All leads of a small gantry plug in behind its beam, and this part holds their connectors. Sizes are in mm from the beam's rear face and bottom edge.

- The beam's face is 20 high, with a T-slot for M4 along its middle.
- Eight M12 × 1 panel connectors, plugged in from below. Each has a flange 16 across and an 11 long thread.
- One is a 200 V inlet. An insulating hood covers it and an M4 earth screw from above: 64 × 30 outside, 46 × 25 inside, held from below by M3 screws 55 apart. The inlet sits 12 from the hood's middle, under its cable gland.
- The other seven stay outside the hood.
- Pulling a plug takes up to 50 N.
- The rack must be bonded to earth.
- Quantity: 30 a year.

Two rows keep it short. The front row has five connectors, 16 mm from the beam, and the rear row three, 44 mm out. At 24 mm pitch, 8 mm stay between flanges for fingers. The hood takes the right end of the rear row, from 29 to 59 mm out, clear of the front row's threads, which end at 22 mm.

The rack is an angle milled from 6061, 136 mm long and 60 mm deep. The shelf is 6 mm thick, so each M12 × 1 thread has six turns. The wall is 3 mm thick and 18 mm high, within the beam's face, with two M4 holes on the line of the slot.

A 50 N pull in the rear row bends the wall with up to 50 × 44 = 2200 N mm. Only the two M4 screws hold the wall, so at worst this all passes through some 15 mm of it beside one screw: 2200 / (15 × 3² / 6), about 98 MPa. 6061-T6 yields at about 275 MPa, so the wall holds. The earth screw has its own M4 thread beside the inlet. Aluminium carries the bond, provided the threads are kept free of coating.

The model, in FreeCAD:

```python
"""Socket rack."""

import FreeCAD as App
import Part
from FreeCAD import Vector

CLEARANCE = {2: 2.4, 2.5: 2.9, 3: 3.4, 4: 4.5, 5: 5.5, 6: 6.6}


class PROFILE:
    cell = 20


class SOCKET_RACK:
    length = 136
    reach = 60
    thick = 6
    high = 18
    first = -55
    pitch = 24
    rows = (16, 44)
    screws = (-43, 53)
    wall = 3
    inlet = 22
    earth = 51


class HOOD:  # shuts in the 200 V terminals
    x = 34
    screws = 55


class SOCKET:  # M12 round socket
    thread = 12


UP, DOWN, BACK = Vector(0, 0, 1), Vector(0, 0, -1), Vector(0, 1, 0)


def span(width, middle=0):
    return middle - width / 2, middle + width / 2


def hole(points, way, d, depth):
    return [Part.makeCylinder(d / 2, depth, Vector(*p), way) for p in points]


RACK_LEADS = {"z motor": ("Socket", 0, 0), "z sensor": ("Sensor socket", 1, 0), "top camera": ("Camera socket", 2, 0), "x limits": ("Sensor socket", 3, 0),
              "encoder": ("Encoder socket", 4, 0), "air": ("Air bulkhead", 0, 1), "rear camera": ("Camera socket", 1, 1)}
RACK_SOCKETS = {lead: (piece, SOCKET_RACK.first + column * SOCKET_RACK.pitch, SOCKET_RACK.rows[row]) for lead, (piece, column, row) in RACK_LEADS.items()}
RACK_SOCKETS["servo"] = ("Power socket", SOCKET_RACK.inlet, SOCKET_RACK.rows[1])
HOOD_SCREWS = [(x, SOCKET_RACK.rows[1], 0) for x in span(HOOD.screws, HOOD.x)]

r = SOCKET_RACK
corner = Vector(-r.length / 2, 0, 0)
rack = Part.makeBox(r.length, r.reach, r.thick, corner)
rack = rack.fuse(Part.makeBox(r.length, r.wall, r.high, corner)).removeSplitter()

holes = hole([(x, y, r.thick) for _, x, y in RACK_SOCKETS.values()], DOWN, SOCKET.thread, r.thick)
holes += hole([(x, 0, PROFILE.cell / 2) for x in r.screws], BACK, CLEARANCE[4], r.wall)
holes += hole(HOOD_SCREWS, UP, CLEARANCE[3], r.thick)
holes += hole([(r.earth, r.rows[1], r.thick)], DOWN, 4, r.thick)
rack = rack.cut(holes)

result = rack
Part.show(result)
```
